- Sets the width of a circuit-board holder: it slides along four rods, is locked by hand, and backs the springs that press a movable rail against the board.
- Datum: x from the machine's middle, heights from the deck.
- Rods: 6 mm, level and parallel, 11 high, at x = -53, -6.5, 87 and 136.
- Springs: two, 7 mm outside, at x = -30 and 112, 11 high, together up to 13 N. A 5 mm shoulder screw from the rail runs through each, and must slide in this part.
- Locking: from the left and right ends, without tools.
- Boards' support bars slide under the rods on both sides of it.
- 200 a year.

All the holes lie on one level, 11 mm above the deck, so a length of 12 mm square bar is enough. I saw 6061 to 213 mm, drill, ream and tap it in a jig, and anodise it. No face needs milling.

The four rod holes are 6.1 mm. The extra 0.1 mm lets the bar slide although four rods are never quite parallel, and the play at the two outer rods vanishes once it is locked. Two 5.2 mm holes guide the shoulder screws. The springs bear on the bar's flat face around them.

The bar ends 12 mm outside the outermost rods. An M4 thread runs from each end into the rod's hole, and a thumb screw presses on the rod there. Each lock has to hold 6.5 N. With friction of 0.15 on both sides of the rod, 22 N of pressure is enough, which fingers give easily.

The model, in FreeCAD:

```python
"""Clamp bar."""

import FreeCAD as App
import Part
from FreeCAD import Vector

FRONT = Vector(0, -1, 0)
LEAD_IN = 0.4
CLAMP_BAR_T = 12
RODS_X = (-53, -6.5, 87, 136)
ROD_Z = 11
ROD_D = 6
CLAMP_GUIDES_X, CLAMP_GUIDE_HOLE, CLAMP_BAR_ENDS = (-30, 112), 5.2, (-65, 148)
SIDES = (-1, 1)


def block(x0, x1, y0, y1, z0, z1):
    return Part.makeBox(x1 - x0, y1 - y0, z1 - z0, Vector(x0, y0, z0))


def drill(shape, place, way, d, depth):
    """A hole from a place on a face; way points out of the metal."""
    return shape.cut(Part.makeCylinder(d / 2, depth, place, way * -1))


def seat(shape, place, way, d, depth):
    """A reamed or bored fit with its lead-in."""
    shape = drill(shape, place, way, d, depth)
    return shape.cut(Part.makeCone(d / 2 + LEAD_IN, d / 2 - LEAD_IN, 2 * LEAD_IN, place, way * -1))


part = block(*CLAMP_BAR_ENDS, 0, CLAMP_BAR_T, ROD_Z - 6, ROD_Z + 6)
for x in RODS_X:
    part = seat(part, Vector(x, 0, ROD_Z), FRONT, ROD_D + 0.1, CLAMP_BAR_T)
for x in CLAMP_GUIDES_X:
    part = drill(part, Vector(x, 0, ROD_Z), FRONT, CLAMP_GUIDE_HOLE, CLAMP_BAR_T)
for x, s in zip(CLAMP_BAR_ENDS, SIDES):
    part = drill(part, Vector(x, CLAMP_BAR_T / 2, ROD_Z), Vector(s, 0, 0), 4, 12)

result = part
Part.show(result)
```
